- Job: press two voltage regulators against a heat sink, so that 2.5 W and 1 W can leave them.
- Datum: the sink's flat face, midway between the regulators; heights from the circuit board's top.
- Regulators at 18 mm either side. Each body is 10 mm wide and 4.5 thick, from 4 to 13.2 mm high; above it a 1.3 mm tab reaches 19.6. A 0.25 mm thermal sheet, up to 22.5 mm high, lies behind them.
- Tapped M3 holes in the sink: 18 mm either side, 33.4 mm high. The sink ends at 46.4.
- Force wanted: 20 to 40 N on each body, lasting for years at up to 85 °C.
- The board with its regulators is already in place; this part goes on from above and is screwed from the front.
- 30,000 a year.

Steady force for years at 85 °C needs a metal spring, so I use 301 spring steel strip, 0.8 mm thick, blanked and formed. One plate of 48 x 9 mm lies flat on the sink under both screws, and a 10 mm wide finger hangs from it in front of each regulator.

The finger steps out over the tab without touching it and runs down the front of the body to 7 mm, where its end presses over the chip and not on the tab's end. From plate edge to finger end is 22.4 mm. The rate is 3 x 193,000 x 0.427 / 22.4³ = 22 N/mm, so forming the fingers with their ends about 1.4 mm further in than they sit gives 31 N; 20 to 40 N allows 0.9 to 1.8 mm. The load turns the end outward by 5.4°, so the flat in front of the body must also be formed leaning in by 7°; formed upright, it would bear only on the body's top edge. The stress is then 31 x 22.4 / 1.07 = 650 MPa, which hard 301 holds. The bends have a 3.2 mm inside radius.

CAD program (OpenSCAD, mm):

```openscad
/*
Regulator clip, drawn as fitted, not as formed.

In the whole computer's coordinates: the brief's datum lies at
x = -98, y = 279, z = 15.6 (the board's top), and the front is toward -y.
*/

$fn = 96;
eps = 0.01;

FOOT_H = 6;
SIDES = [-1, 1];
PCB = 1.6;
HIGH_POST = 8;
POWER_BOARD_Z = FOOT_H + HIGH_POST;
POWER_TOP = POWER_BOARD_Z + PCB;
SINK_X = -98;
SINK_Y = 279;
FIN_PITCH = 12;
REGULATOR_XS = [for (s = SIDES) SINK_X + s * 1.5 * FIN_PITCH];
PAD_T = 0.25;
CLIP_T = 0.8;
CLIP_Z = 49;
REGULATOR_T = 4.5;
BEND_R = 4 * CLIP_T;  // inside radius

back = SINK_Y - CLIP_T / 2;
face = SINK_Y - PAD_T - REGULATOR_T - CLIP_T / 2;
top = CLIP_Z;
upper = CLIP_Z - 7;
lower = CLIP_Z - 17;
bottom = POWER_TOP + 7;

// Both bends turn by the same angle, so their centres shift equally
dy = CLIP_T / 2;
bend = atan2(back - face, upper - lower);
dz = (BEND_R + dy) * tan(bend / 2);
upper_centre = [back - dy - BEND_R, upper + dz];
lower_centre = [face + dy + BEND_R, lower - dz];

function arc(centre, r, from, to, steps = 12) = [
    for (i = [0 : steps])
        let (a = from + (to - from) * i / steps)
            centre + r * [cos(a), sin(a)]
];

// Extrudes a y-z profile along x, half to each side
module extrude_x(width) {
    rotate([90, 0, 90])
        linear_extrude(width, center = true)
            children();
}

module finger() {
    extrude_x(10)
        polygon(concat(
            [[back + dy, top]],
            arc(upper_centre, BEND_R + CLIP_T, 0, -bend),
            arc(lower_centre, BEND_R, 180 - bend, 180),
            [[face + dy, bottom], [face - dy, bottom]],
            arc(lower_centre, BEND_R + CLIP_T, 180, 180 - bend),
            arc(upper_centre, BEND_R, -bend, 0),
            [[back - dy, top]]
        ));
}

module clip() {
    translate([SINK_X, 0, 0])
        extrude_x(48)
            translate([back, CLIP_Z + 0.5])
                square([CLIP_T, 9], center = true);
    for (x = REGULATOR_XS)
        translate([x, 0, 0])
            finger();
}

module holes() {
    for (x = REGULATOR_XS)
        translate([x, SINK_Y + eps, CLIP_Z])
            rotate([90, 0, 0])
                cylinder(d = 3.4, h = CLIP_T + 2 * eps);
}

difference() {
    clip();
    holes();
}
```
